The base plate is the floor of a pallet stacker's rear body and ties its two load legs to it. Measure x from the centreline and y rearward from the bulkhead's back face, where the part starts. Side walls stand at x = ±428.7 and fold inward at y = 573, as far as x = ±345; a cross wall stands on the part from y = 428.7 to 441.4. The legs, 100 wide and centred on x = ±195, start at y = 37.3 and pass rearward through the part's level. Each brings up to 9.6 kN m of bending. Behind the cross wall a 38 mm haunch, welded on the part along the outside of each leg, props the leg against the side wall's corner and carries the mast. A lift cylinder stands at x = 0, y = 509.3, on a 76 mm foot with a 30 mm spigot 15 long, and presses down with up to 56 kN. A height switch sits at x = 60, y = 652.3, on two M5 screws 44 apart along y. The underside stays 30 mm off an indoor floor. We need 60 a year.

The cylinder decides the thickness. Take only the strip between the cross wall and the rear edge, held at both legs 290 mm apart: 56 kN x 290 / 8 = 2.0 kN m. Less the spigot's hole, 134 mm of 19 mm plate sees 250 MPa, so it is S355. The cross wall takes a share on top of that.

It is laser-cut flat. Two slots, 101.5 mm wide and open to the rear, take the legs. The spare 1.5 mm lets a leg drop in; it is clamped against the slot's inner side and welded all round. Behind the side walls the plate narrows along both sides of each leg and ends at y = 667, so its support fades out instead of stopping at one line across the leg.

The 32 mm hole clears the spigot, which is shorter than the plate is thick and stays off the floor. A tongue 44 mm wide carries the switch on two tapped holes.

CAD program (CadQuery, mm):

```python
"""Base plate. Here y is 442.7 more than in the brief: the bulkhead's back face is at BAY_Y."""

import cadquery as cq

T6 = 6.35
T13 = 12.7
T19 = 19.05
HALF = 435  # half the body's width, over its side walls
TAIL = 1022
GAP = 1.5
WALL_IN = HALF - T6
RETURN_X = 345
BASE_END = 1050
TAPER_END = 1110
BULK_Y = 430
BAY_Y = BULK_Y + T13
FORK_X = 195
LEG_W = 100
LEG_Y = (480, 1730)
RAM_Y = 952
HOME_AT = (60, 1095)
SIDES = (1, -1)


def symmetric(half):
    return [*half, *((-x, y) for x, y in reversed(half) if x)]


def span(x0, x1, y0, y1):
    return cq.Workplane("XY").center((x0 + x1) / 2, (y0 + y1) / 2).rect(x1 - x0, y1 - y0).extrude(T19)


def leg_taper(inset):
    """Plan of the base plate's edge, from the side wall to where it runs out on the outside of a leg."""
    back, outer = TAIL - T6 - inset, FORK_X + LEG_W / 2
    return [
        (WALL_IN - inset, back - 12),
        (WALL_IN - inset - 12, back),
        (RETURN_X - 10 - inset, back),
        (RETURN_X - 10 - inset, BASE_END - 10 - inset),
        (outer + 18 - inset, TAPER_END - inset),
    ]


inner = FORK_X - LEG_W / 2
plate = (
    cq.Workplane("XY")
    .polyline(symmetric([(WALL_IN, BAY_Y), *leg_taper(0), (inner - 8, TAPER_END), (inner - 50, BASE_END)]))
    .close()
    .extrude(T19)
)

# carries the home switch
home_tab = span(HOME_AT[0] - 22, HOME_AT[0] + 22, RAM_Y, HOME_AT[1] + 42).edges("|Z").fillet(8)
plate = plate.union(home_tab)

for s in SIDES:  # each leg is clamped against the inner side of its slot and welded all round
    x0, x1 = sorted((s * inner, s * (inner + LEG_W + GAP)))
    plate = plate.cut(span(x0, x1, LEG_Y[0], TAPER_END))

top = cq.Workplane("XY", origin=(0, 0, T19))
plate = plate.cut(top.center(0, RAM_Y).circle(32 / 2).extrude(-T19))
plate = plate.cut(top.center(*HOME_AT).pushPoints([(0, -22), (0, 22)]).circle(5 / 2).extrude(-T19))

result = plate
```
